At each shoulder of a serving robot, two level steel tubes, 20 × 20 × 1.5 mm, end flush; they must carry a removable arm whose centre is the datum, with the tubes centred 35 mm ahead of and behind it. The arm has a 66 mm round flange, 5 mm thick, with four holes for M6 screws at 45 degrees on a 50 mm circle and an 18 mm bore through which a cable may pass; a cover seats round it on an oval 92 mm fore and aft by 72 mm high, held by M4 screws 40 mm ahead of and behind the centre. If someone leans on the tray, one arm twists the joint with about 115 N m about its own sideways axis; twenty are needed a year.

Arm and cover both come off from outside, where nobody can reach a nut behind them, so this plate has to hold the threads. I make it 6 mm thick, a full diameter of M6 thread, in S235 that welds to the tube ends.

The twist reaches the four arm screws 25 mm from the centre: 115,000 / (4 × 25) = 1,150 N each. Tightened to about 10 kN, an M6 screw holds 1,500 N by friction at 0.15. Their ends come out between the two tubes. The M4 screws lie in line with the tubes, but inside their hollow, so nothing blocks those either.

The outline is 102 × 76 mm. It backs the whole of the cover's oval seat and leaves 6 mm outside the tubes for a weld. An 18 mm hole in the middle continues the arm's bore for the cable. The blank is laser-cut, then the six small holes are drilled and tapped.

The part in FreeCAD (millimetres):

```python
"""Shoulder plate."""

import math
import FreeCAD as App
import Part
from FreeCAD import Vector

END_PLATE = (102, 76)
END_PLATE_T = 6
ARM_PCD = 50
CAP_SCREW_Y = 40
ARM_D = 22
ARM_WALL = 2


def circle_of(diameter, count=4, start=45):
    return [(diameter / 2 * math.cos(a), diameter / 2 * math.sin(a)) for a in (math.radians(start + k * 360 / count) for k in range(count))]


def rounded(size, radius, thickness):
    length, width = size
    box = Part.makeBox(length, width, thickness, Vector(-length / 2, -width / 2, 0))
    corners = [e for e in box.Edges if abs(e.CenterOfMass.z - thickness / 2) < 1e-6]
    return box.makeFillet(radius, corners)


END_PLATE_TAPS = {6: circle_of(ARM_PCD), 4: [(CAP_SCREW_Y, 0), (-CAP_SCREW_Y, 0)]}
thickness = END_PLATE_T
holes = [(ARM_D - 2 * ARM_WALL, [(0, 0)]), *END_PLATE_TAPS.items()]

part = rounded(END_PLATE, 14, thickness)
for diameter, places in holes:
    for x, y in places:
        part = part.cut(Part.makeCylinder(diameter / 2, thickness, Vector(x, y, 0)))

result = part
Part.show(result)
```
